A small stepper lifts the pen slide of a writing machine, and I need the cam for its shaft. Distances run from the motor's mounting flange. The shaft is 5 mm across and ends at 24. Its flat lies 2 mm from the axis and runs from 9 to 24. A mounting plate fills the first 6 mm.

A flat follower rests above the shaft with 1.5 N. A ball bearing, 12 x 18 x 4, centred at 9.5, should roll under it, so that nothing rubs. At mid stroke the pen stands 1.5 mm over the pad. The cam must let it down completely, and raise it at least 2 mm above mid stroke. A Hall sensor centred at 15, 6 mm thick along the shaft, its face 11.2 mm beside the shaft's axis, must see a 3 x 2 mm magnet at mid stroke. 60 a year.

With a bearing as the running surface, the cam itself can be a plain round eccentric. I turn it from brass and bore the shaft hole 2.5 mm off centre. That gives 2.5 mm each way from mid stroke: 1 mm more than the pen needs to land, so the follower is released. The torque is only 1.5 N x 2.5 mm = 3.8 mN m.

The bearing sits on a 12.01 mm journal, 4.5 long, against a 14 mm shoulder. The press fit holds it. At its thinnest the journal has 1 mm beside the bore, enough for this load.

The heavy side has 7 mm of metal. It takes the M3 set screw, 20 mm from the flange and so on the shaft's flat, and the magnet's pocket, 15 mm from the flange. At mid stroke that side points to the sensor with a gap of 1.7 mm. The bearing then reaches 11.5 mm from the shaft's axis, past the sensor's face, but it ends 11.5 mm from the flange and the sensor begins at 12: 0.5 mm clear, so the cam must be set at its right distance.

CAD program (FreeCAD, mm):

```python
"""Pen cam. An eccentric that carries a ball bearing, and in its crown the magnet that marks pen up.
z = 0 is the end at the mounting plate, 7 mm from the motor's flange, on the eccentric's axis; the shaft's axis lies at y = -2.5."""

import FreeCAD as App
import Part
from FreeCAD import Vector

UP = Vector(0, 0, 1)
BACK, FRONT = Vector(0, 1, 0), Vector(0, -1, 0)
LEAD_IN = 0.4
MOTOR_SHAFT_D = 5
CAM_D, CAM_L, CAM_THROW, CAM_SEAT_L, CAM_MAGNET, CAM_SCREW = 14, 16, 2.5, 4.5, 8, 13
CAM_MAGNET_D, CAM_MAGNET_H, GLUE_PLAY = 3, 2, 0.1
ROLLER_BORE = 12
CAM_SEAT = ROLLER_BORE + 0.01  # k6: the fit alone holds the bearing
OVERRUN = 1  # the tools start this far ahead of the hole's mouth


def drill(shape, point, way, d, depth):
    return shape.cut(Part.makeCylinder(d / 2, depth + OVERRUN, point - way * OVERRUN, way))


def blind(shape, point, way, d, depth):
    """A hole that ends in the drill's point."""
    shape = drill(shape, point, way, d, depth)
    return shape.cut(Part.makeCone(d / 2, 0, 0.3 * d, point + way * depth, way))


def seat(shape, point, way, d, depth):
    """A fitting bore with a lead-in at the mouth."""
    shape = drill(shape, point, way, d, depth)
    mouth = d / 2 + LEAD_IN
    return shape.cut(Part.makeCone(mouth, 0, mouth, point, way))


def turned(*profile):
    """A body of revolution about z, from (diameter, z) points."""
    points = [Vector(d / 2, 0, z) for d, z in profile]
    half = Part.Face(Part.makePolygon(points + points[:1]))
    return half.revolve(Vector(0, 0, 0), UP, 360)


cam = turned((0, 0), (CAM_SEAT - 0.6, 0), (CAM_SEAT, 0.3), (CAM_SEAT, CAM_SEAT_L), (CAM_D, CAM_SEAT_L),
             (CAM_D, CAM_L - LEAD_IN), (CAM_D - 2 * LEAD_IN, CAM_L), (0, CAM_L))
cam = seat(cam, Vector(0, -CAM_THROW, 0), UP, MOTOR_SHAFT_D, CAM_L)
cam = drill(cam, Vector(0, -CAM_THROW, CAM_SCREW), BACK, 3, CAM_D)
cam = blind(cam, Vector(0, CAM_D / 2, CAM_MAGNET), FRONT, CAM_MAGNET_D + GLUE_PLAY, CAM_MAGNET_H)

result = cam.removeSplitter()
Part.show(result)
```
